The second of three telescopic door leaves on a welding cell needs a skin against spatter and arc light, with a window for an operator who stands on the floor. Its foot is 298 mm above that floor; a runner 38.1 mm high, welded on top, has its underside 2,235 mm higher; a frame of tube 25.4 mm deep is welded inside, and a dark pane 531 wide, 730 high and 3 thick is glued behind. The leaves run at 44.45 mm pitch, with 12.7 mm catch bars between them that meet the neighbours on two lines 1,276 mm apart. Hand force and the jolt of the catches act on it, and 20 are built a year.

The pitch sets the depth. A pan 27.3 mm deep takes the 25.4 mm frame flush and leaves 17.15 mm to the next leaf, so a 12.7 mm bar passes with 4.45 mm to spare.

The width is 1,320 mm: the two catch lines plus 22 mm at each edge, room for a bar and its weld. The height of 2,235 mm brings the top flange up to the runner.

I use 1.9 mm DC01, laser-cut and folded on all four edges. A sheet this large is bent in a wide die, so the inner radius is 4 mm. The flanges stop before the corners and leave them open. The tube frame gives the stiffness.

The window is 481 x 680 mm with 8 mm corners, so the pane laps it by 25 mm all round for the glue. It lies from 1,400 to 2,080 mm above the floor, at eye level, and about 130 mm right of the leaf's middle.

CAD program (FreeCAD, mm):

```python
"""Middle leaf. The origin is the middle of its outer face, 1415.5 above the floor; y points up the leaf, and z out toward the operator."""

import math
import FreeCAD as App
import Part
from FreeCAD import Vector

Z = Vector(0, 0, 1)
SHEET = 1.9
RAIL_Z = (2600, 2552, 2504)
RUNNER_H = 38.1
INNER_LEFT, LEAF_EDGE = -1740, -420
LEAF_BOTTOM = 298
LEAF_FRAME_H = 25.4
LEAF_DEPTH, WINDOW_X, WINDOW_Z = LEAF_FRAME_H + SHEET, (-1188, -707), (1400, 2080)


def block(x0, x1, y0, y1, z0, z1, radius):
    """A box with its upright edges rounded."""
    box = Part.makeBox(x1 - x0, y1 - y0, z1 - z0, Vector(x0, y0, z0))
    upright = [e for e in box.Edges if e.BoundBox.XLength < 0.001 and e.BoundBox.YLength < 0.001]
    return box.makeFillet(radius, upright)


def folded(span, length, depth, t, radius):
    """A strip bent down at both ends of its span, along x; its outer face is z = 0, and its length lies along y."""
    x, outer = span / 2, radius + t
    bend = x - outer  # the bends' centres are at x = +-bend, z = -outer

    def line(x0, z0, x1, z1):
        return Part.LineSegment(Vector(x0, 0, z0), Vector(x1, 0, z1)).toShape()

    def arc(side, r):
        middle = r * math.sqrt(0.5)
        return Part.Arc(Vector(side * (bend + r), 0, -outer),
                        Vector(side * (bend + middle), 0, middle - outer),
                        Vector(side * bend, 0, r - outer)).toShape()

    profile = Part.Wire([
        line(x, -depth, x, -outer),
        arc(1, outer),
        line(bend, 0, -bend, 0),
        arc(-1, outer),
        line(-x, -outer, -x, -depth),
        line(-x, -depth, t - x, -depth),
        line(t - x, -depth, t - x, -outer),
        arc(-1, radius),
        line(-bend, -t, bend, -t),
        arc(1, radius),
        line(x - t, -outer, x - t, -depth),
        line(x - t, -depth, x, -depth),
    ])
    return Part.Face(profile).extrude(Vector(0, length, 0)).translated(Vector(0, -length / 2, 0))


WIDE_BEND = 4  # inner radius on large pans, which are bent in a 25 mm die


def tray(width, height, depth, t=SHEET, radius=WIDE_BEND):
    """A pan folded from one sheet: its face is z = 0, and its flanges reach down."""
    corner = 2 * (t + radius)
    sides = folded(width, height - corner, depth, t, radius)
    ends = folded(height, width - corner, depth, t, radius).rotated(Vector(0, 0, 0), Z, 90)
    return sides.fuse(ends).removeSplitter()


middle_x = (INNER_LEFT + LEAF_EDGE) / 2
middle_z = (LEAF_BOTTOM + RAIL_Z[1] - RUNNER_H / 2) / 2

pan = tray(LEAF_EDGE - INNER_LEFT, 2 * (middle_z - LEAF_BOTTOM), LEAF_DEPTH)
window = block(*(x - middle_x for x in WINDOW_X), *(z - middle_z for z in WINDOW_Z), -SHEET, 0, 8)

result = pan.cut(window)
Part.show(result)
```
